This side member of a drone's frame carries two rotor arms, each twisting it with 95 N m, between faces at x = −111 and −141 and z = ±25 mm, with y lengthwise from the frame's centre. Inboard, cross members at y = −196 and 136 take M5 screws at z = ±17.5 and 4 mm pins at ±6; outboard, the front arm's plate takes M5 at (y, z) = (−227.1, −14.2), (−220.7, 17), (−180.1, −17.3), (−149.4, 7), (−110, ±13) and pins at (−228.3, −2.6), (−164.5, −8.3), and the rear plate the same with signs reversed. M4 screws enter from above at y = −232, −185, −150, 74, 145, 232 and from below at ±246, ±210, −167, 146, 175; two 8 mm motor cables per arm, drawn in with their 15.5 x 8.2 mm plugs first, cross from y = ±202 outside to 84 inside, and a loom leaves inboard at −236; we need 120 a year, for use in light rain.

Twist decides the section. A closed 30 x 50 mm box carries 95 N m at 95,000 / (2 × 1,320 mm² × 2 mm) = 18 MPa where it is whole; the cable openings need a twist test. I extrude it in 6063-T6 and saw it to 504 mm, which leaves 6 mm beyond the last screws.

The wall is 3 mm outboard, where the arm screws clamp, and 2 mm elsewhere. That is too thin for M4 threads, so a rib 8 mm wide makes the top and bottom 6 mm deep along the middle.

The M5 screws are driven from inside the box. Each has a 9.5 mm hole in the opposite wall, which passes its 8.5 mm head and the key. The cables get 36 x 22 mm slots outboard and one 80 x 24 mm window inboard with 6 mm corners. At y = 110 two of the 9.5 mm holes run into the window and cut 5.75 mm into its long edges; the twist test must include them, and the sharp corners that they leave must be rounded off before cables are drawn through. The loom has a 16 mm hole for a grommet. Black anodising protects it from rain.

The part in FreeCAD (millimetres):

```python
"""Left beam. x = 0 is the beam's middle, which lies at x = -126 in the frame.

The code draws the right beam, with its outboard side at +x, and mirrors it; the left beam's outboard side is -x.
"""

import math

import FreeCAD as App
import Part
from FreeCAD import Vector

ROTOR_X, ROTOR_Y, ARM_Z = 600, 518, 427
ARM_ANGLE = 35  # from the x axis, in plan
ARM_LENGTH = 497  # parting face of the hinge to the rotor axis
HINGE_ROLL = 15  # front arms fold downward and rear arms upward, so that they pass each other
CLEAR = {3: 3.4, 4: 4.5, 5: 5.5}  # ISO 273 medium
BEAM_W, BEAM_H, BEAM_L, BEAM_X = 30, 50, 504, 126
BEAM_WALL, BEAM_OUTER_WALL, BEAM_RIB_W, BEAM_RIB_H = 2, 3, 8, 6
BEAM_SLOT_Y, BEAM_SLOT_L, BEAM_SLOT_H = 84, 80, 24  # cable way to the board
LOOM_Y, LOOM_HOLE, ACCESS_HOLE = -236, 16, 9.5
BEAM_OUT = BEAM_X + BEAM_W / 2
CROSS_Y = (-196, 136)
CROSS_BOLT_Z = 17.5
CROSS_DOWEL_Z = 6
DOWEL_D = 4
DOWEL_FIT = 0.1
TOP_SCREW_Y = ((-232, -185, -150), (74, 145, 232))  # front deck, rear deck
FLOOR_SCREW_Y = ((-167,), (146, 175))  # nose floor, tail floor
CORNER_T = 8
CORNER_SCREW_Y, CORNER_SCREW_Z = 110, 13
WAY_W, WAY_H = 36, 26  # cable way through beam and corner plate
BRACKET_SCREWS = [(-16, -19), (22, -12), (-19, 12.5), (40, 18)]  # y, z on the mounting face
BRACKET_DOWELS = [(-20, -8), (32, 0)]
LEG_Y = 228
SHOE_SCREW_Y = 18
UP = Vector(0, 0, 1)


def sin(a):
    return math.sin(math.radians(a))


def cos(a):
    return math.cos(math.radians(a))


def hinge_placement(side, end):
    """side: -1 left, 1 right; end: -1 front, 1 rear."""
    x_dir = Vector(side * cos(ARM_ANGLE), end * sin(ARM_ANGLE), 0)
    to_pivot = Vector(side * sin(ARM_ANGLE), -end * cos(ARM_ANGLE), 0) * cos(HINGE_ROLL) + UP * (end * sin(HINGE_ROLL))
    z_dir = x_dir.cross(to_pivot)
    origin = Vector(side * ROTOR_X, end * ROTOR_Y, ARM_Z) - x_dir * ARM_LENGTH
    return App.Placement(origin, App.Rotation(x_dir, z_dir.cross(x_dir), z_dir, "ZXY"))


FRONT_RIGHT = hinge_placement(1, -1)
MOUNT_OUT = FRONT_RIGHT.Rotation.inverted().multVec(Vector(1, 0, 0))  # the mounting face's normal, in the bracket


def on_mount(y, z):
    """The point of the right bracket's mounting face at y, z."""
    return Vector((BEAM_OUT + CORNER_T - FRONT_RIGHT.Base.x - MOUNT_OUT.y * y - MOUNT_OUT.z * z) / MOUNT_OUT.x, y, z)


def on_beam(y, z):
    """The same point of the front bracket as y along the beam and z from the beam's middle."""
    p = FRONT_RIGHT.multVec(on_mount(y, z))
    return round(p.y, 2), round(p.z - ARM_Z, 2)


CORNER_HOLES = [on_beam(*p) for p in BRACKET_SCREWS]
CORNER_SCREWS = [(-CORNER_SCREW_Y, s * CORNER_SCREW_Z) for s in (-1, 1)]
CORNER_DOWELS = [on_beam(*p) for p in BRACKET_DOWELS]
CROSS_BOLTS, CROSS_DOWELS = [[(y, s * z) for y in CROSS_Y for s in (-1, 1)] for z in (CROSS_BOLT_Z, CROSS_DOWEL_Z)]
WAY_Y = on_beam(0, 0)[0]
SHOE_SCREWS = [end * LEG_Y + s * SHOE_SCREW_Y for end in (-1, 1) for s in (-1, 1)]


def bore(at, along, d, depth):
    """The tool for a flat-bottomed hole."""
    at, along = Vector(*at), Vector(*along)
    hole = Part.makeCylinder(d / 2, depth, at, along)
    if along.x * at.z > 0:  # the seam faces the beam's middle, clear of the ribs
        hole.rotate(at, along, 180)
    return hole


def beam_extrusion():
    """The beams' extrusion; its thick wall lies at +x."""
    outside = Part.makeBox(BEAM_W, BEAM_L, BEAM_H, Vector(-BEAM_W / 2, -BEAM_L / 2, -BEAM_H / 2))
    outside = outside.makeFillet(1, [e for e in outside.Edges if e.BoundBox.YLength > BEAM_L / 2])
    x0, x1 = -BEAM_W / 2 + BEAM_WALL, BEAM_W / 2 - BEAM_OUTER_WALL
    top = BEAM_H / 2 - BEAM_WALL
    rib, tip = BEAM_RIB_W / 2, BEAM_H / 2 - BEAM_RIB_H  # screw ribs
    points = [
        (x0, -top), (-rib, -top), (-rib, -tip), (rib, -tip), (rib, -top), (x1, -top),
        (x1, top), (rib, top), (rib, tip), (-rib, tip), (-rib, top), (x0, top),
    ]
    outline = Part.makePolygon([Vector(x, -BEAM_L / 2, z) for x, z in points + points[:1]])
    room = Part.Face(outline).extrude(Vector(0, BEAM_L, 0))
    room = room.makeFillet(0.5, [e for e in room.Edges if e.BoundBox.YLength > BEAM_L / 2])
    return outside.cut(room)


def beam_taps():
    """y of the M4 holes in the top and in the bottom rib."""
    return [y for ys in TOP_SCREW_Y for y in ys], [*sum(FLOOR_SCREW_Y, ()), *SHOE_SCREWS]


def way_slot(y):
    """The tool for the cable way through the outer wall."""
    x, r = BEAM_W / 2, (WAY_H - 4) / 2
    y0, y1 = y - WAY_W / 2 + r, y + WAY_W / 2 - r
    a, b, c, d = Vector(x, y0, -r), Vector(x, y1, -r), Vector(x, y1, r), Vector(x, y0, r)
    outline = Part.Wire([
        Part.LineSegment(a, b).toShape(),
        Part.Arc(b, Vector(x, y1 + r, 0), c).toShape(),
        Part.LineSegment(c, d).toShape(),
        Part.Arc(d, Vector(x, y0 - r, 0), a).toShape(),
    ])
    return Part.Face(outline).extrude(Vector(-BEAM_OUTER_WALL - 1, 0, 0))


def make_right_beam():
    holes = []
    for ys, way in zip(beam_taps(), (1, -1)):
        for y in ys:
            holes.append(bore((0, y, way * BEAM_H / 2), (0, 0, -way), 4, BEAM_RIB_H + 1))
    for turn in (1, -1):  # the rear corner is the front one turned over
        for y, z in CORNER_HOLES + CORNER_SCREWS:
            holes.append(bore((BEAM_W / 2, turn * y, turn * z), (-1, 0, 0), CLEAR[5], BEAM_OUTER_WALL + 1))
            holes.append(bore((-BEAM_W / 2, turn * y, turn * z), (1, 0, 0), ACCESS_HOLE, BEAM_W - BEAM_OUTER_WALL))
        for y, z in CORNER_DOWELS:
            holes.append(bore((BEAM_W / 2, turn * y, turn * z), (-1, 0, 0), DOWEL_D + DOWEL_FIT, BEAM_OUTER_WALL + 1))
    for y, z in CROSS_BOLTS:
        holes.append(bore((-BEAM_W / 2, y, z), (1, 0, 0), CLEAR[5], BEAM_WALL + 1))
        holes.append(bore((BEAM_W / 2, y, z), (-1, 0, 0), ACCESS_HOLE, BEAM_W - BEAM_WALL - 1))
    for y, z in CROSS_DOWELS:
        holes.append(bore((-BEAM_W / 2, y, z), (1, 0, 0), DOWEL_D + DOWEL_FIT, BEAM_WALL + 1))
    holes += [way_slot(WAY_Y), way_slot(-WAY_Y)]
    corner = Vector(-BEAM_W / 2, BEAM_SLOT_Y - BEAM_SLOT_L / 2, -BEAM_SLOT_H / 2)
    slot = Part.makeBox(BEAM_WALL + 1, BEAM_SLOT_L, BEAM_SLOT_H, corner)
    holes.append(slot.makeFillet(6, [e for e in slot.Edges if e.BoundBox.XLength > BEAM_WALL]))
    holes.append(bore((-BEAM_W / 2, LOOM_Y, 0), (1, 0, 0), LOOM_HOLE, BEAM_WALL + 1))

    beam = beam_extrusion()
    for hole in holes:
        beam = beam.cut(hole)
    return beam.removeSplitter()


result = make_right_beam().mirror(Vector(0, 0, 0), Vector(1, 0, 0))
Part.show(result)
```
